In a robot's wrist, a reducer on one side must swing a forked housing. This part links the two. Datum: wrist centre, x outward along the swing axis, z forward.

The reducer's output face is at x = 107: 128 across, twelve M8 threads on a 96 circle in three groups of four at 18° steps, one group centred straight back, and one 8 mm dowel at z = 48. The housing's face is at x = 105, from z = 97 to 158 and 92 high. It has four M8 threads at z = 146, y = ±11.8 and ±35.4, and two hardened 16 mm dowels at z = 120, y = ±28, standing out 13.

Peak torque is 1,750 N m and reverses. Nothing may stand beyond x = 140. A 6 mm gauge hole is wanted in the lower edge to zero the axis. Coolant mist. Yearly need: 300.

Since the torque reverses, any play would hammer, so at the housing the dowels carry it and the screws only hold the faces together. As a pair 56 mm apart they take at most 1.75 / 0.056 = 31 kN each, about 150 MPa in the plate's holes. Aluminium 7075-T6 bears that at a third of steel's weight.

I mill the piece from plate, 20 thick: a 140 mm disc with a tongue 92 wide, joined by 40 mm radii. The dowel holes are reamed to 15.98, tight on the pins.

A recess 128 across and 2 deep centres the plate on the reducer and takes up the step between the two faces. The reducer's dowel stands in a slot that points at the centre, so it sets only the angle. Three curved pockets, 9 deep, sink the M8 heads and leave 9 mm under them.

The model, in FreeCAD:

```python
"""Side plate."""

import math
import FreeCAD as App
import Part
from FreeCAD import Vector

CLEARANCE = {8: 9}
COUNTERBORE = {8: 15}
LEAD_IN = 0.8  # chamfer at the mouth of a milled seat
SLIP, TIGHT = 0.04, 0.01  # off a shaft that slides in; the step of a close fit
DOWEL = 20  # long; half of it stands out
DOWEL_SLOT = 2  # so much longer than wide is the slot for a dowel beside a pilot
X = Vector(1, 0, 0)


def polar(radius, angle):
    return radius * math.cos(math.radians(angle)), radius * math.sin(math.radians(angle))


def groups_of(groups, count, diameter, step, first=0):
    return [polar(diameter / 2, first + 360 * g / groups + step * (k - (count - 1) / 2)) for g in range(groups) for k in range(count)]


CARRIER_D, CARRIER_FACE = 128, 66 + 41  # the reducer's carrier: diameter, x of its face
CARRIER_GROUPS = (3, 4, 96, 18, 30)  # groups, bolts in each, bolt circle, step, first angle
CARRIER_BOLTS = groups_of(*CARRIER_GROUPS)
CARRIER_PIN = (8, 48)  # diameter, z
BAR = (105, 97, 158, 92)  # x of its face, z from and to, height
BAR_BOLTS = [(y, 146) for y in (-35.4, -11.8, 11.8, 35.4)]
BAR_PIN = (16, 32, 19)  # diameter, length, depth in the bar
BAR_DOWELS = [(y, 120) for y in (-28, 28)]
SIDE_PLATE_D, SIDE_PLATE, KIDNEY = 140, 20, (26, 9)  # diameter, thickness; width and depth of its screw pockets
PLATE_FACE = BAR[0] + SIDE_PLATE
PLATE_RECESS = (104, 36, 72, 1.5, 4)  # z of its middle, length, height, depth, corner radius


def arc(a, b, c):
    return Part.Arc(a, b, c).toShape()


def prism(edges, length):
    """Extrudes a closed outline along x."""
    return Part.Face(Part.Wire(edges)).extrude(X * length)


def bore(d, start, end, y=0, z=0):
    """A cylinder along x, from start to end."""
    return Part.makeCylinder(d / 2, end - start, Vector(start, y, z), X)


def side_plate_plan():
    """Seen from the near side: y across, z up."""
    x, half, top, r = BAR[0], BAR[3] / 2, BAR[2], SIDE_PLATE_D / 2
    corner, blend = 5, 40
    # centre of the blend between the disc and the straight side
    cy = half + blend
    cz = math.sqrt((r + blend) ** 2 - cy ** 2)
    turn = math.degrees(math.atan2(cz, cy))
    dy, dz = polar(blend, turn / 2)
    ty, tz = polar(r, turn)
    c = corner * (1 - math.sqrt(0.5))

    def p(y, z):
        return Vector(x, y, z)

    return [
        arc(p(-ty, tz), p(0, -r), p(ty, tz)),
        arc(p(ty, tz), p(cy - dy, cz - dz), p(half, cz)),
        Part.makeLine(p(half, cz), p(half, top - corner)),
        arc(p(half, top - corner), p(half - c, top - c), p(half - corner, top)),
        Part.makeLine(p(half - corner, top), p(corner - half, top)),
        arc(p(corner - half, top), p(c - half, top - c), p(-half, top - corner)),
        Part.makeLine(p(-half, top - corner), p(-half, cz)),
        arc(p(-half, cz), p(dy - cy, cz - dz), p(-ty, tz)),
    ]


def kidney(middle):
    """A screw pocket round one group of the carrier's bolts."""
    _, count, diameter, step, _ = CARRIER_GROUPS
    radius, w = diameter / 2, KIDNEY[0] / 2
    a, b = middle - step * (count - 1) / 2, middle + step * (count - 1) / 2
    x = PLATE_FACE - KIDNEY[1]

    def p(r, angle):
        return Vector(x, *polar(r, angle))

    end = p(radius, b) + Vector(0, *polar(w, b + 90))
    start = p(radius, a) + Vector(0, *polar(w, a - 90))
    return prism([
        arc(p(radius + w, a), p(radius + w, middle), p(radius + w, b)),
        arc(p(radius + w, b), end, p(radius - w, b)),
        arc(p(radius - w, b), p(radius - w, middle), p(radius - w, a)),
        arc(p(radius - w, a), start, p(radius + w, a)),
    ], KIDNEY[1] + 1)


def dowel_slot():
    """It points at the pilot, and leaves the dowel only the angle to set."""
    d, z = CARRIER_PIN
    r = (d + SLIP) / 2
    low, high = z - DOWEL_SLOT / 2, z + DOWEL_SLOT / 2
    x = CARRIER_FACE - 1
    return prism([
        Part.makeLine(Vector(x, r, low), Vector(x, r, high)),
        arc(Vector(x, r, high), Vector(x, 0, high + r), Vector(x, -r, high)),
        Part.makeLine(Vector(x, -r, high), Vector(x, -r, low)),
        arc(Vector(x, -r, low), Vector(x, 0, low - r), Vector(x, r, low)),
    ], DOWEL / 2 + 2 + 1)


plate = prism(side_plate_plan(), SIDE_PLATE)
plate = plate.makeChamfer(2, [e for e in plate.Edges if e.CenterOfMass.x > PLATE_FACE - 0.01])

# screw pockets
for g in range(CARRIER_GROUPS[0]):
    plate = plate.cut(kidney(CARRIER_GROUPS[4] + 360 * g / CARRIER_GROUPS[0]))

# recess
z, length, height, depth, corner = PLATE_RECESS
recess = Part.makeBox(depth + 1, height, length, Vector(PLATE_FACE - depth, -height / 2, z - length / 2))
recess = recess.makeFillet(corner, [e for e in recess.Edges if abs(e.Vertexes[0].X - e.Vertexes[1].X) > 0.1])
plate = plate.cut(recess)

# seat for the carrier
plate = plate.cut(bore(CARRIER_D, BAR[0] - 1, CARRIER_FACE))
plate = plate.cut(Part.makeCone(CARRIER_D / 2 + LEAD_IN, CARRIER_D / 2, LEAD_IN, Vector(BAR[0], 0, 0), X))

# holes
for y, z in CARRIER_BOLTS:
    plate = plate.cut(bore(CLEARANCE[8], BAR[0] - 1, PLATE_FACE - KIDNEY[1] + 0.5, y, z))
for y, z in BAR_BOLTS:
    plate = plate.cut(bore(CLEARANCE[8], BAR[0] - 1, PLATE_FACE + 1, y, z))
    plate = plate.cut(bore(COUNTERBORE[8], PLATE_FACE - 9, PLATE_FACE + 1, y, z))
# without play, since the torque reverses; its screws draw the plate home
for y, z in BAR_DOWELS:
    plate = plate.cut(bore(BAR_PIN[0] - 2 * TIGHT, BAR[0] - 1, BAR[0] + BAR_PIN[1] - BAR_PIN[2] + 1, y, z))
plate = plate.cut(dowel_slot())
# at the axis's zero a bridge with two pins drops into this hole and its mate
plate = plate.cut(Part.makeCylinder(3, 6.5, Vector(BAR[0] + 7, -SIDE_PLATE_D / 2 - 0.5, 0), Vector(0, 1, 0)))

result = plate.removeSplitter()
Part.show(result)
```
